Our workshop lifts a finished alternator, about 1,350 kg by estimate, at two eyes on top of its frame. This note is about the rear one.

It belongs on the frame's rear ring, which is mild steel, 714 mm in diameter and 20 mm thick. The other eye is 750 mm farther forward, and the centre of gravity lies between them. Design yours for the whole weight all the same: 1,350 × 9.81 = 13.2 kN.

The pull is straight up. It cannot lean forward, because a terminal box wall stands 24 mm in front of the ring and rises to 654 mm above the shaft's axis. The ring's top is at 357 mm.

The shackle needs a round opening of at least 30 mm. The eye stays on the set for life, in a ventilated plant room. We build 400 sets a year.

An upright pull on the rim of a ring calls for a flat plate in the ring's own plane, so the load runs straight into the ring without bending it sideways. I cut the eye by plasma from 15 mm mild steel and weld it on.

Its foot is 72 mm wide and hollowed to the ring's 357 mm radius, so it sits without a gap. The ring is 20 mm thick, which leaves a 2.5 mm ledge on each side for the weld. That is too narrow for a plain fillet: its throat would be only 1.8 mm, and steel this thick wants at least 3 mm. So the foot is bevelled along both faces, 6 mm deep at 45°, which leaves the middle 3 mm of its thickness seated on the ring, and the grooves are filled out onto the ledges. Counting only 4 mm of each groove, the weld then carries 13,200 N / (2 × 4 × 72) = 23 MPa.

The 32 mm hole lies 36 mm above the rim, and 22 mm of metal remains over it. Beside the hole the plate is 78 mm wide: 13,200 N / ((78 − 32) × 15) = 19 MPa. That leaves a wide margin, as lifting gear should have.

The top is rounded, and the eye is painted with the frame.

The part in CadQuery (millimetres):

```python
"""Rear frame eye. Rides on the rear ring, so that the alternator's weight hangs between its two eyes"""

import cadquery as cq

FLANGE_R = 357
EYE_T = 15
FOOT_BEVEL = 6  # at 45 degrees along both faces, for the weld to the ring


def eye_plate(base, sunk=0):
    plate = (
        cq.Workplane("YZ")
        .polyline([(-36, base - sunk), (36, base - sunk), (42, base + 74), (-42, base + 74)])
        .close()
        .extrude(EYE_T / 2, both=True)
        .edges("|X")
        .edges(">Z")
        .fillet(37)
    )
    bore = cq.Workplane("YZ").center(0, base + 36).circle(32 / 2).extrude(EYE_T / 2, both=True)
    return plate.cut(bore)


ring = cq.Workplane("YZ").circle(FLANGE_R).extrude(EYE_T / 2, both=True)
eye = eye_plate(FLANGE_R, 5).cut(ring)
eye = eye.faces("<Z").edges("%CIRCLE").chamfer(FOOT_BEVEL)

result = eye
```
